The belly camera of a drone tilts between two arms fixed to an equipment box behind it. A servo drives one side; this is the other arm. Datum: on the tilt axis, with x outward, y back toward the box and z up. The camera's side is at x = -2.

- A ball bearing of 15 x 24 x 5 mm lies at x = 1 to 6 on the axis. It must line up with the servo's shaft opposite.
- The box's flat side starts at y = 103. It lies at x = -0.9 at axis height and leans inward by 0.6° toward the bottom. M4 threads are at y = 125 and 175, z = ±22.
- The camera's 4 mm lead comes out through the hollow axle and enters the box at y = 150, z = 0.
- The camera weighs about 1 kg, half of it on this arm; allow 10 g on landing.
- 120 a year, outdoors.

A hollow housing with a hidden cable groove, 120 a year: I print it in PA12.

A bar 10 thick, 64 high and 190 long runs back to the box. At 10 g the arm carries 50 N. Sideways, 125 mm from the first screws, that gives 50 × 125 / 800 mm³ = 8 MPa at the grooved section. A raised pad on the bar's back is cut to the box's 0.6° lean, so the screws don't bend the arm out of line.

At the axis, a pod 40 deep, 92 long and 76 high with 4 mm walls gives the lead room to bend as it leaves the axle. A 16 mm wide groove in the bar's back takes the lead to the box, leaving 2.5 mm of bar outside it.

An 8 mm thick bridge across the pod's open back holds the bearing. Its seat is 24.3 mm, because a printed bore isn't accurate enough for a press fit. The bearing is set in epoxy while the servo's shaft lines it up.

CAD program (CadQuery, mm):

```python
"""Idle arm."""

import math
import cadquery as cq

CLEAR = {3: 3.4, 4: 4.5, 5: 5.5, 6: 6.6, 8: 9}
CORE_DRAFT = 0.6
PRINT_PLAY = 0.3


def mirrored(points):
    """Each (x, y) and its image across the x axis."""
    return [(x, side * y) for x, y in points for side in (1, -1)]


LEG_D = 40
RAIL_Z = 255
TRAY_T = 2
TRAY_TOP = RAIL_Z - LEG_D / 2
TRAY_Z = TRAY_TOP - TRAY_T
BOX = (144, 168, 138)
BOX_Y = -219
BOX_GASKET = 2
CAMERA_Y = -400
CAMERA_Z = 143
YOKE_POD, YOKE_BAR, YOKE_SCREWS = (40, 92, 76), (10, 190, 64), mirrored([(125, 22), (175, 22)])


def lean(height, degrees):
    return abs(height) * math.tan(math.radians(degrees))


BOX_TOP = TRAY_Z - 0.8 * BOX_GASKET
BOX_LEAD_Y = -250
BOX_R = 6


def box_side(z):
    return BOX[0] / 2 - lean(BOX_TOP - z, CORE_DRAFT)


def yoke_arm():
    """A bar from the box and a pod on the tilt axis, along +x from the camera's side; a lead runs in its back. Its pad follows the box's draft."""
    half = YOKE_BAR[2] / 2
    pad_start, pad_end = BOX_Y - BOX[1] / 2 + BOX_R - CAMERA_Y, YOKE_BAR[1] - 6
    pad = (
        cq.Workplane("XZ", origin=(0, pad_end, 0))
        .polyline([
            (0, -half),
            (0, half),
            (box_side(CAMERA_Z + half) - BOX[0] / 2, half),
            (box_side(CAMERA_Z - half) - BOX[0] / 2, -half),
        ])
        .close()
        .extrude(pad_end - pad_start)
    )
    pod = (
        cq.Workplane()
        .box(*YOKE_POD, centered=(False, True, True))
        .faces(">X").edges().chamfer(5)
    )
    bar = (
        cq.Workplane()
        .box(*YOKE_BAR, centered=(False, False, True))
        .edges("|X").fillet(6)
    )
    cavity = (
        cq.Workplane()
        .box(YOKE_POD[0] - 4, YOKE_POD[1] - 8, YOKE_POD[2] - 8, centered=(False, True, True))
        .edges().fillet(6)
    )
    mouth = (
        cq.Workplane()
        .box(8, YOKE_POD[1] - 8, YOKE_POD[2] - 8, centered=(False, True, True))
        .edges("|X").fillet(6)
    )
    lead = (
        cq.Workplane(origin=(-3, 20, 0))
        .box(YOKE_BAR[0] + 0.5, BOX_LEAD_Y - CAMERA_Y + 8 - 20, 16, centered=(False, False, True))
    )
    screws = (
        cq.Workplane("YZ", origin=(-3, 0, 0))
        .pushPoints(YOKE_SCREWS)
        .circle(CLEAR[4] / 2)
        .extrude(YOKE_BAR[0] + 3)
    )
    return pod.union(bar).union(pad).cut(cavity).cut(mouth).cut(lead).cut(screws)


AXLE_BEARING = (24, 5)  # 6802; epoxy fills the play that a printed seat needs


def make_idle_arm():
    web = cq.Workplane().box(8, 36, YOKE_POD[2] - 6, centered=(False, True, True))
    seat = cq.Workplane("YZ").circle((AXLE_BEARING[0] + PRINT_PLAY) / 2).extrude(AXLE_BEARING[1] + 1)
    bore = cq.Workplane("YZ").circle((AXLE_BEARING[0] - 3) / 2).extrude(8)
    return yoke_arm().union(web).cut(seat).cut(bore)


result = make_idle_arm()
```
